On the 3 mm output shaft of a small gearmotor, which has a flat 0.4 mm deep, this gear drives a brass wheel of 32 teeth, module 0.5 and 20° pressure angle, whose axis lies 15.5 mm away. The wheel's teeth begin 0.2 mm off the drive block's face and are 3.5 mm wide; the shaft ends 8 mm from that face, and another plate follows at 9 mm. It passes up to 0.45 N m in both directions at no more than 28 rpm, must come off the shaft for service, and is needed 60 times a year.

The centre distance fixes the teeth: 2 × 15.5/0.5 = 62 in all, less the wheel's 32, leaves 30. At a pitch radius of 7.5 mm the peak torque gives 60 N on a tooth. Over the full 3.5 mm face that is 60/(3.5 × 0.5 × 0.36) = 95 MPa at the root, well within stainless 303, which also runs well against brass.

The blank is turned and reamed in one chucking, so the teeth run true to the bore, then hobbed. They are 0.04 mm thinner than nominal for backlash.

A hub of 8.6 mm fills the rest of the shaft's length. An M2.5 set screw through its wall bears on the shaft's flat and carries the torque both ways; the wall gives it 2.8 mm of thread. One key takes the gear off.

The model, in FreeCAD:

```python
"""Motor pinion."""

import math
import FreeCAD as App
import Part
from FreeCAD import Vector

X = Vector(1, 0, 0)
MODULE, BACKLASH, GEAR_W, HUB_D, HUB_END = 0.5, 0.04, 3.5, 8.6, 8
PINION_TEETH = 30
SHAFT_D = 3
GEAR_Z = 0.2


def polar(r, degrees, z=0):
    return Vector(r * math.cos(math.radians(degrees)), r * math.sin(math.radians(degrees)), z)


def gear_outline(teeth):
    """Involute teeth of 20 degrees, the first on X."""
    pitch, pressure = MODULE * teeth / 2, math.radians(20)
    base, root, tip = pitch * math.cos(pressure), pitch - 1.25 * MODULE, pitch + MODULE

    def half(r):
        roll = math.acos(min(base / r, 1))
        return math.degrees((math.pi * MODULE / 2 - BACKLASH) / (2 * pitch) + math.tan(pressure) - pressure - math.tan(roll) + roll)

    edges = []
    for middle in (360 * k / teeth for k in range(teeth)):
        rising = [polar(r, middle - half(r), GEAR_Z) for r in (root, pitch, tip)]
        crest = [polar(tip, middle + side * half(tip), GEAR_Z) for side in (-1, 0, 1)]
        falling = [polar(r, middle + half(r), GEAR_Z) for r in (tip, pitch, root)]
        gap = [polar(root, middle + a, GEAR_Z) for a in (half(root), 180 / teeth, 360 / teeth - half(root))]
        edges += [Part.Arc(*points).toShape() for points in (rising, crest, falling, gap)]
    return Part.Face(Part.Wire(edges))


SET_SCREW_Z = (GEAR_Z + GEAR_W + HUB_END) / 2
teeth = PINION_TEETH

gear = gear_outline(teeth).extrude(Vector(0, 0, GEAR_W))
hub = Part.makeCylinder(HUB_D / 2, HUB_END - GEAR_Z - GEAR_W, Vector(0, 0, GEAR_Z + GEAR_W))
part = gear.fuse(hub).removeSplitter()
part = part.cut(Part.makeCylinder(SHAFT_D / 2, HUB_END + 2, Vector(0, 0, -1)))
# Set screw hole, from the shaft bore out through one side of the hub
part = part.cut(Part.makeCylinder(2.5 / 2, HUB_D, Vector(0, 0, SET_SCREW_Z), X))

result = part
Part.show(result)
```
